- Locks a sliding instrument payload to a fixed plate on a drone, and removes its rattle. A crew member works it from below with a coin.
- Datum: underside of the fixed plate, z up. The plate is 3 mm thick and has a 3.4 mm hole for the lock. The payload hangs by four studs, whose heads lie on top of the plate.
- The payload carries an M6 nut from z = -9.9 to -5, and below it a 7.4 mm bore down to the payload's underside at z = -26, with a 15 mm recess there, 4 mm deep.
- Opened, the lock must leave the plate's underside free; it must not fall out of the payload.
- Tightening torque about 0.3 N m. Vibration must not turn it.
- Outdoors, with wet and gritty hands. One per aircraft, 100 a year.

One turned piece does three jobs: pin, jack and captive screw. Coins and grit would chew aluminium, so it is 303 stainless, blackened.

At the tip a 3 mm pin enters the plate by 2.6 mm and stops the payload from sliding. The 4.8 mm land behind it presses on the plate round the hole. A torque of 0.3 N m gives about 0.3 / (0.2 x 0.006) = 250 N, which takes up the play in the mount; on the 9 mm² of contact that is 28 MPa.

A groove above the thread takes a clip once the screw is through the nut. The clip lets it back off 3.2 mm, so the pin ends 0.6 mm below the plate and the screw stays captive.

The 7 mm shank carries an O-ring that rubs in the bore and brakes it. The 14 mm head lies in the recess and has a 2.2 mm slot for the coin.

CAD program (CadQuery, mm):

```python
"""Payload lock screw, tip up. z = 0 lies 97 mm below the underside of the fixed plate."""

import cadquery as cq

ARM_HEIGHT = 311
PRINT_GAP = 0.2
LEAD_IN = 0.5
SEAL_GLAND = 1.2
SEAL_GROOVE_W = 2
PITCH = {2: 0.4, 2.5: 0.45, 3: 0.5, 4: 0.7, 6: 1}
CLIP_T = 0.7
MODULE_Z = -71
DAMPER_H = 10
MOUNT_T = 3
MOUNT_Z = MODULE_Z - DAMPER_H - MOUNT_T
LIDAR_HEIGHT = 130
PAN_Z = (71, 88)
TOP_PLATE_T = 2
LOCK_THREAD = 6
LOCK_NUT = (11, 4)
LOCK_D = 7
LOCK_KNOB_D = 14
LOCK_KNOB_T = 3.5
LOCK_SLOT = (2.2, 1.5)
LOCK_PIN_D = 3
LOCK_PIN_L = 2.6
LOCK_LAND_D = 4.8
LOCK_TRAVEL = 3.2
LOCK_CLIP_GROOVE_D = 4
LOCK_BRAKE_Z, LOCK_BRAKE_BORE = 81, LOCK_D + 2 * PRINT_GAP - 2 * SEAL_GLAND
MOUNT_UNDER = ARM_HEIGHT + MOUNT_Z - LIDAR_HEIGHT                # underside of the fixed plate, from this program's z = 0


def turned(profile):
    """A (radius, station) profile, revolved about z."""
    return cq.Workplane("XZ").polyline(profile).close().revolve(360, (0, 0), (0, 1))


def seal_groove(d, station):
    near, far = station - SEAL_GROOVE_W / 2, station + SEAL_GROOVE_W / 2
    return turned([(d / 2, near), (d, near), (d, far), (d / 2, far)])


LOCK_CLIP_Z = PAN_Z[1] + LOCK_NUT[1] + LOCK_TRAVEL
LOCK_SHOULDER = PAN_Z[1] - TOP_PLATE_T - 1.5
LOCK_THREAD_Z = (LOCK_SHOULDER + 1.5 * PITCH[LOCK_THREAD], LOCK_CLIP_Z - 0.05)


def lock_profile():
    """From the tip. The pin enters the fixed plate, and the land behind it jacks the studs' heads down on that plate; the clip keeps the screw in the payload."""
    pin, land, groove, r, core = LOCK_PIN_D / 2, LOCK_LAND_D / 2, LOCK_CLIP_GROOVE_D / 2, LOCK_THREAD / 2, LOCK_THREAD / 2 - 0.7
    tip, knob, clip, (low, high) = MOUNT_UNDER + LOCK_PIN_L, PAN_Z[0] + LOCK_KNOB_T, LOCK_CLIP_Z + CLIP_T, LOCK_THREAD_Z
    return [(pin - LEAD_IN, tip), (pin, tip - LEAD_IN), (pin, MOUNT_UNDER), (land, MOUNT_UNDER), (land, clip), (groove, clip), (groove, high), (land, high), (r, high - r + land),
            (r, low), (core, low), (core, LOCK_SHOULDER), (LOCK_D / 2, LOCK_SHOULDER), (LOCK_D / 2, knob), (LOCK_KNOB_D / 2, knob), (LOCK_KNOB_D / 2, knob - LOCK_KNOB_T)]


def make_payload_lock_screw():
    profile = lock_profile()
    slot = (
        cq.Workplane("XY", origin=(0, 0, profile[-1][1]))
        .box(LOCK_KNOB_D + 1, *LOCK_SLOT, centered=(True, True, False))
    )
    return (
        turned([(0, profile[0][1]), *profile, (0, profile[-1][1])])
        .cut(seal_groove(LOCK_BRAKE_BORE, LOCK_BRAKE_Z))
        .cut(slot)
    )


result = make_payload_lock_screw()
```
